- Upper half of the fork that hangs a tilting camera under a drone's nose. 100,000 a year.
- Datum: middle of the tilt axis; x along it, y to the tail, z up. The lower half meets this part at z 0.
- Hull: flat underside at z 7, beginning at y 23.5; threads for 1.7 mm screws at x ±10.5, y 30.
- Lower half: threads for 1.7 mm screws at x ±17.8, y -4.9. Two locating tabs rise 1 mm into this part, at x ±21.1 to ±22.1, y 10.5 to 14.5.
- Camera housing: 28.2 mm wide, sweeps 15.2 mm behind the axis. Left, a hollow 5.7 mm trunnion to x -16.4 with leads coming out. Right, a 5 mm trunnion that ends in an upright blade, 2 mm thick, from x 16.1 to 21.8; the blade must not turn.
- The leads go on into the hull behind the fork.
- Belly cover, under the hull: the fork's tail enters it at y 23.5 by a window 31.3 mm wide at z 0, and wider above.
- Folded motors begin at x ±26.5.
- Hard landing: 11 N upward at the axis.

The ground pushes up on the camera, and this half takes it: 11 N at 23.5 mm ahead of the hull's edge is 0.26 N·m. The screws sit 6.5 mm behind that edge, so each of the two pulls with about 20 N. I put 2.4 mm thick pads under them.

The split at the axis makes the bearings simple. Each half has half of a plain bore, 5.9 mm on the left and 5.1 mm on the right, and the camera is laid in before the halves close. Outside the right bore, a cross wall with a 2 mm slot holds the blade, and its mouth is flared to find it.

The part is a hollow hood in ABS with 1.1 mm walls, open downward, so it leaves a two-plate mould. Its two cheeks begin at x ±14.6, 0.5 mm from the housing. The leads run inside the left cheek and the bridge, and leave by a 14 mm notch at the rear. Screw heads for the lower half sink into counterbored towers.

The model, in build123d:

```python
"""Upper yoke. The origin lies 2.5 mm behind the tilt axis, at its height."""

import math
from functools import cache
from build123d import *

WALL = 1.1
DRAFT = 1.0
RIB_DRAFT = 0.6
COVE, ROOT_R = WALL / 2, 0.3  # inside corners of walls, and roots of ribs and bosses
SHUT_DRAFT = 3  # lean of a window's edges, along which core and cavity shut
BOSS_D = 3.8
CLEAR_D = 1.9
HEAD_ROOM_D = 3.6
TOWER_D = 5.6
SIDES = (-1, 1)
HULL_Z = 24
YOKE_SCREW = (10.5, 7.5)
YOKE_PAD = 2.4
YOKE_Y = -20
TILT_Z = 17
AXLE_LEAD = 2.5  # the axis lies ahead of the housing's seam and the cheeks' centre, so that the face swings 4.3 clear of the ground
TRUNNION_D = 5.7
TRUNNION_END = 16.4
COUPLER_D = 5
COUPLER_FLATS = 2
KEY_X = (18.2, 19.6)
CHEEK_X, CHEEK_R, CHEEK_BACK, CHEEK_TOP, CHEEK_HEEL, CHEEK_EDGE = (14.6, 23.3), 10.1, 20.5, 7.8, -4, 3.3
CHEEK_SCREW, CHEEK_SEAT = (17.8, -7.4), 2.4
BRIDGE_Y, BRIDGE_LOW, TONGUE_HALF, TONGUE_END, TONGUE_LIP = 14, -2.35, 15.4, 31.5, 24


def tan(degrees):
    return math.tan(math.radians(degrees))


def turned(x, y, degrees):
    c, s = math.cos(math.radians(degrees)), math.sin(math.radians(degrees))
    return x * c - y * s, x * s + y * c


def pair(x, y):
    return [(side * x, y) for side in SIDES]


def rect(x0, x1, y0, y1, r=0):
    return [(x1, y0, r), (x1, y1, r), (x0, y1, r), (x0, y0, r)]


def outline(corners, inset=0.0, z=0.0, lift=None):
    """A polygon with rounded corners, drawn in by inset, at height z; lift(x, y) raises it out of its plane."""
    points = [Vector(c[0], c[1], z) for c in corners]
    way = math.copysign(1, sum(a.X * b.Y - b.X * a.Y for a, b in zip(points, points[1:] + points[:1])))
    bends = []
    for k, (p, corner) in enumerate(zip(points, corners)):
        a, b = (p - points[k - 1]).normalized(), (points[(k + 1) % len(points)] - p).normalized()
        turn = math.atan2(a.cross(b).Z, a.dot(b))
        p += Vector(-a.Y - b.Y, a.X + b.X) * (way * inset / (1 + a.dot(b)))
        r = max(corner[2] - inset * way * math.copysign(1, turn), 0.2) if corner[2] else 0
        reach = r * math.tan(abs(turn) / 2)
        bends.append((p - a * reach, p + (b - a).normalized() * r * (1 / math.cos(turn / 2) - 1), p + b * reach, r))
    edges = []
    for (start, middle, end, r), after in zip(bends, bends[1:] + bends[:1]):
        edges += [Edge.make_three_point_arc(start, middle, end)] if r else []
        edges.append(Edge.make_line(end, after[0]))
    for k, edge in enumerate(edges if lift else []):
        samples = [edge @ (i / 8) for i in range(9)]
        if any(lift(p.X, p.Y) for p in samples):
            edges[k] = Edge.make_spline([p + Vector(0, 0, lift(p.X, p.Y)) for p in samples])
    return Wire(edges)


def stack(*rings):
    return Solid.make_loft(list(rings), ruled=True)


def tapered(corners, z0, z1, inset=0.0, draft=DRAFT):
    """A drafted prism that has the plan's size at z0 and narrows toward z1."""
    return stack(outline(corners, inset, z0), outline(corners, inset + abs(z1 - z0) * tan(draft), z1))


def rib(corners, z0, z1, draft=RIB_DRAFT):
    """A drafted prism that has the plan's size at its tip z1."""
    return tapered(corners, z0, z1, -abs(z1 - z0) * tan(draft), draft)


def creases(shape, way, where):
    """The outside (+1) or inside (-1) corners whose middle lies where asked, and at which the skin turns by more than 30 degrees."""
    sides = {edge: [] for edge in shape.edges() if where(edge @ 0.5)}
    for face in shape.faces():
        for edge in face.edges():
            if edge in sides:
                sides[edge].append((face.normal_at(edge @ 0.5), edge % 0.5))
    return [edge for edge, ((first, along), *others) in sides.items() if others and way * first.get_signed_angle(others[0][0], along) > 30]


def coved(room, where, r=COVE):
    """Rounds edges of a room: they become the inside corners of the walls round it."""
    return room.solid().fillet(r, creases(room, 1, where)) if r else room


def level(z):
    return lambda p: abs(p.Z - z) < 0.01


def post(x, y, d, z0, z1, draft=RIB_DRAFT):
    """A drafted boss or core pin of diameter d at its tip z1."""
    return Solid.make_cone(d / 2 + abs(z1 - z0) * tan(draft), d / 2, abs(z1 - z0), Plane((x, y, z0), z_dir=(0, 0, z1 - z0)))


def pin(x, y, d, z0, z1):
    return Solid.make_cylinder(d / 2, abs(z1 - z0), Plane((x, y, min(z0, z1))))


def axle(d, x0, x1):
    return Solid.make_cylinder(d / 2, abs(x1 - x0), Plane((min(x0, x1), 0, 0), x_dir=(0, 1, 0), z_dir=(1, 0, 0)))


def mirrored(shapes):
    """The shapes of the right side, and their images on the left."""
    return [*shapes, *[s.mirror(Plane.YZ) for s in shapes]]


YOKE_AXLE = Pos(0, -AXLE_LEAD, 0)


def cheek(way, w):
    """The upper (+1) or lower (-1) half of the right cheek, or the room w inside it."""
    r, back = CHEEK_R - w, CHEEK_BACK + 1
    rise = (CHEEK_TOP if way > 0 else -CHEEK_HEEL) - w
    touch = math.degrees(math.atan2(rise, back) + math.acos(r / math.hypot(back, rise)))
    with BuildPart() as half:
        with BuildSketch(Plane.YZ.offset(CHEEK_X[0] - 1)):
            with BuildLine():
                tx, tz = turned(r, 0, touch)
                ThreePointArc((-r, 0), (-r * math.sqrt(0.5), way * r * math.sqrt(0.5)), (tx, way * tz))
                Polyline((tx, way * tz), (back, way * rise), (back, 0), (-r, 0))
            make_face()
        extrude(amount=CHEEK_X[1] - CHEEK_X[0] + 2)
        add(tapered(rect(*CHEEK_X, -CHEEK_R - 3, CHEEK_BACK), -way * 0.01, way * (CHEEK_R + 1), w), mode=Mode.INTERSECT)
        rim = [e for e in half.edges() if abs(e.center().Z) > 0.5 and e.center().Y < CHEEK_BACK - 3]
        fillet([e for e in rim if e.center().X > CHEEK_X[1] - w - 1], CHEEK_EDGE - w)
        if not w:
            fillet([e for e in half.edges() if abs(e.center().Z) > 0.5 and e.center().Y < CHEEK_BACK - 3 and e.center().X < CHEEK_X[0] + 0.5], 0.8)
    return half.part


@cache
def yoke_form(way, w=0.0, cove=0.0):
    far, end = (HULL_Z - TILT_Z, TONGUE_END) if way > 0 else (BRIDGE_LOW, TONGUE_LIP)
    with BuildPart() as form:
        add(mirrored([coved(cheek(way, w), lambda p: abs(p.Z) > 0.5, cove)]))
        add(coved(tapered(rect(-TONGUE_HALF, TONGUE_HALF, BRIDGE_Y, end, 1.5), 0, far - way * w, w), level(far - way * w), min(cove, ROOT_R)))
        add(tapered(rect(-CHEEK_X[0] - 3 - w, CHEEK_X[0] + 3 + w, BRIDGE_Y + 0.1, CHEEK_BACK - 0.1), 0, far - way * (w + 0.1), w))
    return form.part


def trunnion_bores():
    return [YOKE_AXLE * axle(TRUNNION_D + 0.2, -TRUNNION_END - 0.3, 0), YOKE_AXLE * axle(COUPLER_D + 0.1, 0, TRUNNION_END + 0.3)]


def tongue_notch():
    return tapered(rect(-7, 7, TONGUE_END - 3, TONGUE_END + 2), -1, HULL_Z - TILT_Z - WALL, draft=SHUT_DRAFT)


def yoke_half(way):
    with BuildPart() as half:
        add(yoke_form(way))
        add(yoke_form(way, WALL, COVE * (way > 0)), mode=Mode.SUBTRACT)
        add([post(x, y, TOWER_D if way > 0 else BOSS_D + 0.4, way * CHEEK_R, 0) & yoke_form(way, 0.3) for x, y in pair(*CHEEK_SCREW)])
        # the key that holds the coupler's blade, in the right cheek
        add(rib(rect(*KEY_X, CHEEK_SCREW[1] + 1, 1), way * CHEEK_R, 0) & yoke_form(way, WALL / 2))
        slot = rect(KEY_X[0] - 1, KEY_X[1] + 1, -COUPLER_FLATS / 2, COUPLER_FLATS / 2)
        add([YOKE_AXLE * stack(*[outline(slot, -flare, way * z) for flare, z in ((0.35, -0.1), (0, 0.4), (0, COUPLER_D / 2))]), *trunnion_bores()], mode=Mode.SUBTRACT)
    return half.part


def cheek_counterbores():
    return [post(x, y, HEAD_ROOM_D - 0.1, CHEEK_R + 1, CHEEK_SEAT) for x, y in pair(*CHEEK_SCREW)]


@cache
def make_upper_yoke():
    top = HULL_Z - TILT_Z
    with BuildPart() as yoke:
        add(yoke_half(1))
        add([*cheek_counterbores(), *[pin(x, y, CLEAR_D, -1, CHEEK_SEAT + 0.2) for x, y in pair(*CHEEK_SCREW)]], mode=Mode.SUBTRACT)
        x, y = YOKE_SCREW[0], YOKE_SCREW[1] - YOKE_Y
        add(mirrored([rib(rect(x - 2.2, TONGUE_HALF - WALL / 2, y - 2.2, TONGUE_END - WALL / 2, 1), top - WALL / 2, top - YOKE_PAD)]))  # pads under the screws
        add(mirrored([pin(x, y, CLEAR_D, top - YOKE_PAD - 1, top + 1)]), mode=Mode.SUBTRACT)
        add(tongue_notch(), mode=Mode.SUBTRACT)  # way for the leads
    return yoke.part


result = make_upper_yoke()
```
